500 of these a year go on the moving rod of a robot's linear actuator, to join it to a 6 mm clevis pin. The rod pushes and pulls 8,000 N at worst and 2,500 N in steady work.

Zero is the pin centre. There the eye carries a spherical bearing: race 14 mm outside and 4 wide. The clevis ears, 10 mm apart, reach 10 mm toward the rod, and the pin may lean 5°. Behind the pin there is 12 mm of room. The rod's end face lies at 13.9 mm, with an M10 × 1 thread 15 mm deep; a shim, 14 mm across and nominally 0.3 thick, goes between, to set the angle. When the rod is fully in, its end sits inside the actuator's nose, whose mouth is 22 mm across and starts at 12 mm. Keep dust out of that mouth as far as you can.

The load must get from a ring round the bearing into an M10 shank within 14 mm. I use 42CrMo4, turned about the shank, flatted to 4.5 mm, hardened to 40 HRC and ground in the bearing seat.

The head is a teardrop, 21 mm across. Its straight flanks run in at 42° to the axis, so the force narrows gradually, and a 1.25 mm root joins them to the collar. At its narrowest the neck is 9.8 mm wide and has 42 mm²: 190 MPa mean at 8,000 N. The root is still the weak spot. I estimate up to 1,070 MPa there against a yield of about 1,100, so it has to be load-tested.

The collar is 20 mm across and 1.6 thick. It lies flush in the 22 mm mouth when the rod is in, and leaves only a 1 mm gap for dust. The shank is 12 mm long in 15 mm of thread, with a round undercut under the collar so that it seats squarely.

The part in build123d (millimetres):

```python
"""Front eye. A teardrop, with a root radius at its collar."""

import math
from build123d import *

EYE_SPAN = 230
NOSE_TO = 218
EYE_T = 4.5
FRONT_EYE_D, TEARDROP, TEARDROP_ROOT = 21, 42, 1.25  # the front eye's flanks run into its collar at this angle to the axis
EYE_ROOT = 1  # the flats meet the collar with this radius
FRONT_COLLAR_D = 20
RACE_D = 14
RACE_W = 4
PRESS = 0.02
EDGE = 0.3
UNDERCUT_R = 0.75
ROD_TO = 216.1
EYE_THREAD = 10
FRONT_SHANK = 12
SHIM_T = 0.3
RACE_LIP_D = 13.4  # the eye is hardened to 40 HRC; the race is pressed in with retaining compound until its chamfer meets this lip


def eye_outline(shank, collar_d, collar_from, collar_to):
    """Collar and fine-threaded shank, counted from the eye's centre."""
    tip = collar_to + shank
    return ([(collar_d, collar_from, EDGE), (collar_d, collar_to, EDGE), (EYE_THREAD, collar_to), (EYE_THREAD, tip, 0.7)],
            [(0, collar_from), (0, tip)])


FRONT_EYE = eye_outline(FRONT_SHANK, FRONT_COLLAR_D, EYE_SPAN - NOSE_TO, EYE_SPAN - ROD_TO - SHIM_T)
FRONT_FLANK, FRONT_BLEND_Z = math.radians(TEARDROP), EYE_SPAN - NOSE_TO - TEARDROP_ROOT
FRONT_BLEND = ((FRONT_EYE_D / 2 + TEARDROP_ROOT - FRONT_BLEND_Z * math.sin(FRONT_FLANK)) / math.cos(FRONT_FLANK), FRONT_BLEND_Z)
RACE_SEAT_D = RACE_D - PRESS  # M7
RACE_SEAT = [(RACE_LIP_D / 2, -EYE_T / 2), (RACE_LIP_D / 2, -RACE_W / 2), (RACE_SEAT_D / 2, EDGE - RACE_W / 2),  # (radius, x)
             (RACE_SEAT_D / 2, EYE_T / 2 - EDGE), (RACE_SEAT_D / 2 + EDGE, EYE_T / 2)]


def corners(outlines, zero=0):
    """The half section as (radius, z), with its chamfers cut."""
    ring = outlines[0] + outlines[1][::-1]
    points = [Vector(d / 2, z - zero) for d, z, *_ in ring]
    cut = []
    for k, (point, corner) in enumerate(zip(points, ring)):
        sides = (points[k - 1], points[(k + 1) % len(points)])
        cut += [point + (side - point).normalized() * corner[2] for side in sides] if len(corner) > 2 else [point]
    return [(p.X, p.Y) for p in cut]


def along(start, length, angle):
    return start[0] + length * math.cos(angle), start[1] + length * math.sin(angle)


def undercut_section(outlines, zero, d, shoulder):
    """The half section, with a round undercut in that diameter in front of a shoulder."""
    with BuildSketch(Plane.XZ) as sketch:
        Polygon(*corners(outlines, zero), align=None)
        with Locations((d / 2, shoulder - zero + UNDERCUT_R)):
            Circle(UNDERCUT_R, mode=Mode.SUBTRACT)
    return sketch.sketch


def make_eye(outline, head):
    """Round about its shank, then flatted and bored for the spherical bearing; the pin lies along x."""
    (collar_d, collar_from, _), (_, collar_to, _), *_ = outline[0]
    with BuildPart() as part:
        revolve(head, Axis.Z)
        with BuildSketch(Plane.XZ):
            with Locations((EYE_T / 2, collar_from)):
                RectangleRounded(collar_d, 2 * collar_d, EYE_ROOT, align=(Align.MIN, Align.MAX))
            mirror(about=Plane.YZ)
        extrude(amount=collar_d, both=True, mode=Mode.SUBTRACT)
        revolve(undercut_section(outline, 0, EYE_THREAD, collar_to), Axis.Z)
        with BuildSketch():
            Polygon((-EYE_T / 2, 0), *[(x, r) for r, x in RACE_SEAT], (EYE_T / 2, 0), align=None)
        revolve(axis=Axis.X, mode=Mode.SUBTRACT)
    return part.part


radius, root = FRONT_EYE_D / 2, (FRONT_BLEND[0], EYE_SPAN - NOSE_TO)
flank = along((0, 0), radius, FRONT_FLANK), along(FRONT_BLEND, -TEARDROP_ROOT, FRONT_FLANK)
with BuildSketch(Plane.XZ) as head:
    with BuildLine():
        ThreePointArc((0, -radius), (radius, 0), flank[0])
        Line(*flank)
        RadiusArc(flank[1], root, TEARDROP_ROOT)
        Polyline(root, (0, root[1]), (0, -radius))
    make_face()

result = make_eye(FRONT_EYE, head.sketch)
```
